A driverless pallet truck has a 42 kg battery that slides in backwards over a steel plate. Bolts hold its front; this part holds one rear ear down without any tool. Measure from the upright steel wall behind the battery and from the top of the plate.

- The ear is 5 mm thick and 30 mm wide. Its underside slides 5 mm above the plate.
- When home, the ear ends 26 mm from the wall and the battery's case begins at 51 mm.
- The ear must find its way in by itself and must not rattle much.
- Jolts can lift the ear with 210 N.
- The battery is drawn out for service throughout the truck's life, in a dry, dusty cabinet.
- 300 are needed a year.

The ear has to slide under something fixed, so the part is a hook, laser-cut from 20 mm S355 and welded to the plate. One flat profile gives the whole shape, with no bending or machining.

The hook's mouth is 10.8 mm above the plate. The ear's top is at 10 mm, which leaves 0.8 mm of play. The upright ends 23 mm from the wall, 3 mm short of the ear, and the lip reaches to 48 mm, 3 mm short of the case. The lip's underside rises 4 mm over its last 8 mm, to lead the ear in.

Strength doesn't set the size. With 210 N at the end of the 25 mm lip, the 20 x 20 mm root sees 210 x 25 / 1,333 = 4 MPa. The thickness gives the ear a broad hold and the foot a 23 x 20 mm seat to weld.

The model, in CadQuery:

```python
"""Battery cleat. The battery's rear ears slide under two of these.

It is drawn lying on its side: x runs from the wall toward the battery, y up from the plate's top, z through the thickness.
"""

import cadquery as cq

BATTERY_AT = (191, -220)
BATTERY = (280, 270, 370)
BATTERY_PITCH = (306, 230)
EAR_T = 5
CLEAT_T = 20
RUNNER_T = 5

back = BATTERY_AT[0] - BATTERY_PITCH[0] / 2 - 15
tip, gap = BATTERY_AT[0] - BATTERY[0] / 2 - 3, RUNNER_T + EAR_T + 0.8

result = (
    cq.Workplane("XY")
    .polyline([(0, 0), (back, 0), (back, gap), (tip - 8, gap), (tip, gap + 4), (tip, gap + 20), (0, gap + 20)])
    .close()
    .extrude(CLEAT_T)
    .edges(cq.selectors.NearestToPointSelector((back, gap, CLEAT_T / 2)))
    .fillet(2)
    .edges(cq.selectors.NearestToPointSelector((tip, gap + 20, CLEAT_T / 2)))
    .fillet(4)
)
```
